- Removable, locking side of a wall rack cabinet; two per cabinet, 6,000 a year.
- Datum: cabinet's centre plane, front plane and mid-height.
- It fills the gap between a front post ending at y 40 and a rear post starting at y 415. The posts' outer faces are at x 300.
- Floor and roof have upright side flanges with outer faces at x 278. Their outer surfaces are at z ±315.5, and the panel should cover them.
- A hook is welded inside, near the bottom, and carries the weight.
- Lock: threaded barrel 19 with flats 16 apart. Its 50 mm cam must turn up behind the roof's flange, which runs from z 275.5 to 315.5.
- One person lifts it off. Indoors; knocks from passers-by.

One person handles the panel, so weight matters more than strength. In 1.21 DC01 it weighs about 2.6 kg.

It is a shallow tray, 631 high and 373 wide, which leaves 1 mm to each post. All four edges turn in by 21. They stiffen the thin sheet, and the two upright ones rest against the floor's and roof's flanges at x 278, so the face lies at 299, just inside the posts.

The lock's hole is 254 above the middle. From there the cam reaches z 304 and laps the flange by 28.5. The hole is 19.4 with flats 16.4 apart, to leave room for paint. The flats stop the barrel from turning with the key.

A laser cuts the blank with notched corners, and a press brake folds the edges. The panel is coated with its hook in place.

The model, in CadQuery:

```python
"""Side panel.

The origin is the middle of the outer face, at x 299 (or -299), y 227.5, z 0 from the brief's datum.
Here X runs along the cabinet's depth, Y up and Z into the cabinet.
"""

import cadquery as cq

WIDTH = 600
SHELL_H = 631
HALF = WIDTH / 2
PANEL_T = 1.21
BEND_R = 1.5
PAN_X = 278
LOCK_D = 19
LOCK_FLAT = 16
LOCK_PLAY = 0.4
PANEL_X = HALF - 1
PANEL_W = 373
PANEL_LOCK = 254
PANEL_D = PANEL_X - PAN_X


def folded(plane, width, depth, length, t, r=BEND_R):
    """A folded sheet with a flange on each side, from its outside sizes."""
    half, outer = width / 2, r + t
    return (
        cq.Workplane(plane)
        .moveTo(-half, depth)
        .lineTo(-half, outer)
        .tangentArcPoint((outer, -outer))
        .lineTo(half - outer, 0)
        .tangentArcPoint((outer, outer))
        .lineTo(half, depth)
        .lineTo(half - t, depth)
        .lineTo(half - t, outer)
        .tangentArcPoint((-r, -r))
        .lineTo(-half + outer, t)
        .tangentArcPoint((-r, r))
        .lineTo(-half + t, depth)
        .close()
        .extrude(length / 2, both=True)
    )


def tray(height, width, depth, t):
    """A flanged sheet with notched corners."""
    notch = BEND_R + t
    return folded("YZ", height, depth, width - 2 * notch, t).union(
        folded("XZ", width, depth, height - 2 * notch, t)
    )


def lock_hole(play=LOCK_PLAY):
    """The cut-out for a cam lock 19, with flats 16 apart."""
    return (
        cq.Sketch()
        .circle((LOCK_D + play) / 2)
        .rect(LOCK_FLAT + play, 2 * LOCK_D, mode="i")
    )


panel = tray(SHELL_H, PANEL_W, PANEL_D, PANEL_T).cut(
    cq.Workplane("XY", origin=(0, PANEL_LOCK, 0))
    .placeSketch(lock_hole())
    .extrude(PANEL_T)
)

result = panel
```
